On the robot's controller board, some copper comes before the fuses and can deliver the battery's full current. Cover it, so that a dropped tool can't short it.

From the board's centre, on its face:
- cover x from −20 to 58 and y from 34 to 54 mm, with 30 mm of clear height;
- the battery plug enters from +x at y = 46 mm, and is 16 mm wide and 9 mm high;
- two blade fuses at (16, 42) and (36, 42) must be changed without removing the cover;
- screw holes of 3.2 mm are at (4, 53) and (26, 35), for 2.9 × 9.5 thread-forming screws from below the 1.6 mm board;
- another board's edge is at y = 30 mm, and a plug begins at y = 60 mm.

The relays inside get warm. All this is told with the board lying face up; in the standing robot it hangs face down, tilted 28° with its +y edge uppermost. We need two a year.

Two boxes a year means printing. PA12 insulates, stands the relays' warmth and survives the robot's falls.

The box is 86 × 26 mm and 34 mm high, with 1.5 mm walls. It spans x from −24 to 62 and y from 31 to 57 mm, so it clears the neighbouring board by 1 mm and the plug by 3 mm. Inside there are 32.5 mm of height.

Two bosses, 7.5 mm across and 10 mm high, stand over the board's holes and merge with the long walls. Their 2.3 mm pilot holes take the screws from below, so no screwdriver has to reach past the live copper.

Through open hatches and vents a screwdriver could slip in and short the copper. Lids and bars therefore leave slots of only 2 mm, which stop the 2.5 mm rod that stands for a tool in IP3X. A notch of 17.5 × 11 mm lets the battery plug in. Two hatches of 12 × 18 mm in the roof give access to the fuses, if these are of the mini size, 10.9 mm wide; a regular blade fuse, 19.1 mm wide, won't pass. Each hatch has a snap-in PA12 lid of 14 × 20 mm, with three slots of 2 × 14 mm: in the standing robot the hatches are at the bottom of the box, where cool air must come in. A lid stands 1.5 mm above the roof. Its two hooks reach 0.4 mm under the roof's edges and end 30.6 mm from the board, so the clear height is kept. The strips beside the outer slots twist to let the hooks pass, and a blade under a bevelled end prises the lid off. The lids are pieces of their own, as they would fuse to the roof if they were printed in place. The program's result is the box alone; it draws the lid separately, as lid, and two are printed for each box. Without them the box doesn't keep a tool out. The battery is unplugged before a lid is opened. Two vents of 9 × 12 mm in the outer wall let warm air out. In the standing robot this air gathers against the board, so the vents' centres are 8 mm from its face and they begin 2 mm from it; at two thirds of the box's height they would begin 16.7 mm from it, and trap the air above them. Two upright bars of 1.5 mm in each vent leave its slots of 2 mm. The outer edges are rounded to 1.5 mm.

The part in FreeCAD (millimetres):

```python
"""Controller box, and the lid for its fuse hatches. Covers the packs' socket and the copper before the fuses. Origin on the controller's face."""

import FreeCAD as App
import Part
from FreeCAD import Vector

LUG_D = 7.5
PILOT_SMALL = 2.3
CONTROLLER_PACK = (54, 46)
MAIN_FUSES, FUSE_HATCH = [(16, 42), (36, 42)], (12, 18)
BOX_AT, BOX_SIZE, BOX_WALL, BOX_SCREWS = (19, 44), (86, 26, 34), 1.5, [(4, 53), (26, 35)]  # the black box on the controller
BOX_VENTS, BOX_VENT, BOX_BAR, BOX_VENT_Z, BOX_NOTCH = (16, 30), (2, 12), 1.5, 8, (17.5, 11)  # each vent is three slots, near the board, where warm air gathers


def block(length, width, height, x, y, z):
    """A box centred on x and y, with its underside at z."""
    return Part.makeBox(length, width, height, Vector(x - length / 2, y - width / 2, z))


length, width, height = BOX_SIZE
box = block(length, width, height, *BOX_AT, 0)
box = box.makeFillet(BOX_WALL, [e for e in box.Edges if e.CenterOfMass.z > height / 4])  # all but the open underside
box = box.cut(block(length - 2 * BOX_WALL, width - 2 * BOX_WALL, height - BOX_WALL, *BOX_AT, 0))

lugs = [Part.makeCylinder(LUG_D / 2, 10, Vector(x, y, 0)) for x, y in BOX_SCREWS]
box = box.fuse(lugs).removeSplitter()

cuts = [Part.makeCylinder(PILOT_SMALL / 2, 10, Vector(x, y, 0)) for x, y in BOX_SCREWS]
cuts.append(block(4 * BOX_WALL, *BOX_NOTCH, BOX_AT[0] + length / 2, CONTROLLER_PACK[1], 0))
for x, y in MAIN_FUSES:
    cuts.append(block(*FUSE_HATCH, 4 * BOX_WALL, x, y, height - 2 * BOX_WALL))
for x in BOX_VENTS:
    for k in (-1, 0, 1):
        cuts.append(block(BOX_VENT[0], 4 * BOX_WALL, BOX_VENT[1],
                          x + k * (BOX_VENT[0] + BOX_BAR), BOX_AT[1] + width / 2, BOX_VENT_Z - BOX_VENT[1] / 2))
box = box.cut(cuts).removeSplitter()

result = box  # the lid is printed separately
Part.show(result)
```
